- A low dam across the mouth of a robot's cargo tub. It keeps spills in and sliding goods off the door.
- The tub is a finished ABS moulding that opens forward. Datum: the middle of its floor at the mouth.
- Inside, the tub is 270 mm wide at the mouth and narrows by 1 degree on each side toward the back. Its floor is level, its lower corners have a radius of 23 mm, and its back wall is 252 mm in.
- The door's inner face closes 3 mm in front of the mouth; keep the first 2 mm of the tub free.
- Must hold 1 litre on level ground, yet let a hand slide a parcel over it.
- Load: 15 kg of goods pressing forward in a brake stop, about 40 N.
- Food, drink and cleaner. 2,000 a year.

A lip in the tub's own mouth would be an undercut for a mould that draws forward. A separate strip glued in costs little, and ABS bonds well to the ABS tub.

One litre over about 265 × 243 mm stands 16 mm deep. I take 25 mm, which holds about 1.5 litres and is still easy to lift a parcel over.

The strip is flat, so it is routed from 6 mm ABS sheet with no mould. A laser would melt and char the ABS, and the fumes are poisonous. It stands 3 mm behind the mouth. Its width of 269.5 mm is worked out for its rear face, where the tapering tub is narrowest, with 0.1 mm a side for glue. The lower corners follow the tub's 23 mm radius, so the glue line is closed from end to end and can seal.

Between the round corners the foot is 223 mm long. 40 N at the top edge bends it with 40 × 25 / (223 × 6²/6) = 0.75 MPa. The thickness is there for the glue, which gets a seam 6 mm wide.

The model, in OpenSCAD:

```openscad
// Sill for the tub, here called the liner.
//
// The origin is the middle of the lower edge of its rear face, 9 mm behind the tub's mouth.
// y points up, and z forward to the mouth.

$fn = 96;

WALL = 3;
BOND = 0.1;  // glue line at each end
LINER_W = 276;
LINER_DRAFT = 1;
// holds 1.5 litres in the liner, and keeps sliding goods off the door
SILL_H = 25;
SILL_T = 6;
SILL_Y = 3;

less = WALL + BOND + (SILL_Y + SILL_T) * tan(LINER_DRAFT);
width = LINER_W - 2 * less;
corner_r = 26 - WALL;

module sill() {
    linear_extrude(SILL_T)
        intersection() {
            translate([-width / 2 + corner_r, corner_r])
                offset(r = corner_r)
                    square([width - 2 * corner_r, 4 * SILL_H - 2 * corner_r]);
            square([LINER_W, 2 * SILL_H], center = true);
        }
}

sill();
```
